Design the front half of a tilting camera housing for a toy quadcopter, 100,000 a year. Datum: where the tilt axis x crosses the line of sight z; y is square to both.

- It holds a camera module 8 x 8 mm, from z = -1 to 3.5, with a lens 7 mm across that reaches z = 5.2. The module goes in from behind.
- A stick-on disc, 15.2 mm across and 0.5 thick with a 7.6 mm hole, dresses the front.
- The rear half meets it at z = -2.8. Two 1.4 mm screws at y = ±5.9 stand 4.6 mm beyond that plane.
- It turns in a hood whose mouth is 26.8 mm wide. The pivot slots are 3.2 mm high and end at x = ±17.4.
- A 3 x 1 mm O-ring on each side, between housing and hood, must be squeezed to 0.8 mm.
- The ground is 10.3 mm below the axis, and the housing must clear it at any tilt.

The O-rings set the width. With shoulders at x = ±12.6 in a mouth of ±13.4, each ring has the 0.8 mm that it needs. Outside the shoulders, journals 3 mm across carry the rings and run out to x = ±15.6.

I mould the part in ABS and part it through the tilt axis, so the round trunnions leave the tool without slides. The trunnions are 5.3 mm thick, so a slot from behind cores them to avoid sink marks.

The barrel is 17.6 mm across. Its front corner stays within 9.8 mm of the axis, so it clears the ground at any angle. The disc lies in a recess 15.6 mm across and 0.5 deep, flush with the rim.

Inside, ribs on four sides place the module with 0.15 mm of play, and its face rests on the front plate around a 7.2 mm lens hole. Two of the ribs are thick enough to take the screws.

CAD program (FreeCAD, mm):

```python
"""Camera front."""

import math
import FreeCAD as App
import Part
from FreeCAD import Vector

SIDES = (1, -1)
DRAFT = 0.6
GAP = 0.15
CAMERA_SCREW = 6
PILOT_D = 1.1
BOSS_D = 3.0
MOUTH_HALF = 13.4
BARREL_R = 8.8
BARREL_FRONT = 5
BARREL_BACK = -2.8
TRUNNION_D, JOURNAL_D, JOURNAL_END = 5.3, 3, 15.6
O_RING_ROOM = 0.8
TRUNNION_END = MOUTH_HALF - O_RING_ROOM
BEZEL_SEAT_D = 15.6
BEZEL_T = 0.5
LENS_D = 7
SENSOR_W = 8
SENSOR_FRONT = 3.5
CAMERA_SCREW_Y = 5.9
CAMERA_SCREW_SEAT = -4.2

ORIGIN = Vector(0, 0, 0)
X, Z = Vector(1, 0, 0), Vector(0, 0, 1)


def prism(width, depth, top_width, top_depth, height):
    """A block standing centred on the XY plane, narrowing on its way up."""
    wedge = Part.makeWedge(-width / 2, 0, -depth / 2, -top_depth / 2, -top_width / 2,
                           width / 2, height, depth / 2, top_depth / 2, top_width / 2)
    return wedge.rotated(ORIGIN, X, 90)


def about(middle, width):
    return middle - width / 2, middle + width / 2


def rib(xs, ys, z0, z1, radius=0):
    """A rib or pocket with its root or mouth at z0."""
    width, depth, height = abs(xs[1] - xs[0]), abs(ys[1] - ys[0]), abs(z1 - z0)
    taper = height * math.tan(math.radians(DRAFT))
    if radius:
        inner_width, inner_depth = width - 2 * radius, depth - 2 * radius
        parts = [prism(inner_width, depth, inner_width, depth - 2 * taper, height)]
        for i, (sx, sy) in enumerate(((1, 1), (-1, 1), (-1, -1), (1, -1))):
            corner = Part.makeCone(radius, radius - taper, height, ORIGIN, Z, 90)
            corner.rotate(ORIGIN, Z, 90 * i)
            corner.translate(Vector(sx * inner_width / 2, sy * inner_depth / 2, 0))
            parts.append(corner)
        body = prism(width, inner_depth, width - 2 * taper, inner_depth, height)
        body = body.multiFuse(parts).removeSplitter()
    else:
        body = prism(width, depth, width - 2 * taper, depth - 2 * taper, height)
    if z1 < z0:
        body.rotate(ORIGIN, X, 180)
    body.translate(Vector(sum(xs) / 2, sum(ys) / 2, z0))
    return body


def post(x, y, d, z0, z1, draft=DRAFT):
    """A boss or bore from z0 to z1, where it is d across."""
    root = d / 2 + abs(z1 - z0) * math.tan(math.radians(draft))
    return Part.makeCone(root, d / 2, abs(z1 - z0), Vector(x, y, z0), Vector(0, 0, z1 - z0))


def pilot(x, y, z0, z1):
    """The hole for a tapping screw, with its mouth at z0."""
    taper = abs(z1 - z0) * math.tan(math.radians(DRAFT))
    bore = post(x, y, PILOT_D - taper, z0, z1)
    return bore.fuse(post(x, y, PILOT_D, z0, z0 + math.copysign(0.25, z1 - z0), 45))


def outline(corners):
    return Part.Face(Part.makePolygon(corners + corners[:1]))


face = BARREL_FRONT - BEZEL_T
barrel = outline([Vector(r, 0, z) for r, z in (
    (LENS_D / 2 + 0.1, face), (BEZEL_SEAT_D / 2, face), (BEZEL_SEAT_D / 2, BARREL_FRONT),
    (BARREL_R - 0.4, BARREL_FRONT), (BARREL_R - 0.08, face), (BARREL_R, 0),
    (BARREL_R - 0.05, BARREL_BACK), (BARREL_R - 0.8, BARREL_BACK), (BARREL_R - 1.05, BARREL_BACK + 0.3),
    (BARREL_R - 1.15, SENSOR_FRONT), (LENS_D / 2 + 0.4, SENSOR_FRONT), (LENS_D / 2 + 0.1, SENSOR_FRONT + 0.3),
)]).revolve(ORIGIN, Z, 360)

# trunnions
trunnion = outline([Vector(x, r, 0) for x, r in (
    (BARREL_R - 0.9, 0), (JOURNAL_END, 0), (JOURNAL_END, JOURNAL_D / 2 - 0.3),
    (JOURNAL_END - 0.3, JOURNAL_D / 2), (TRUNNION_END, JOURNAL_D / 2),
    (TRUNNION_END, TRUNNION_D / 2 - 0.2), (TRUNNION_END - 0.2, TRUNNION_D / 2),
    (BARREL_R - 0.9, TRUNNION_D / 2),
)]).revolve(ORIGIN, X, 360)
front = barrel.multiFuse([trunnion, trunnion.mirror(ORIGIN, X)]).removeSplitter()

for side in SIDES:
    front = front.cut(rib((side * (BARREL_R + 0.3), side * (TRUNNION_END - 1.1)), about(0, 2), BARREL_BACK, 1.2))
    front = front.multiFuse([
        rib((side * (SENSOR_W / 2 + GAP), side * (SENSOR_W / 2 + 1.4)), about(0, 5), SENSOR_FRONT, 0.6),
        rib(about(0, BOSS_D + 0.2), (side * (SENSOR_W / 2 + GAP), side * (BARREL_R - 0.6)), SENSOR_FRONT, BARREL_BACK, radius=1),
    ]).removeSplitter()
    front = front.cut(pilot(0, side * CAMERA_SCREW_Y, BARREL_BACK, CAMERA_SCREW_SEAT + CAMERA_SCREW + 0.7))

result = front.removeSplitter()
Part.show(result)
```
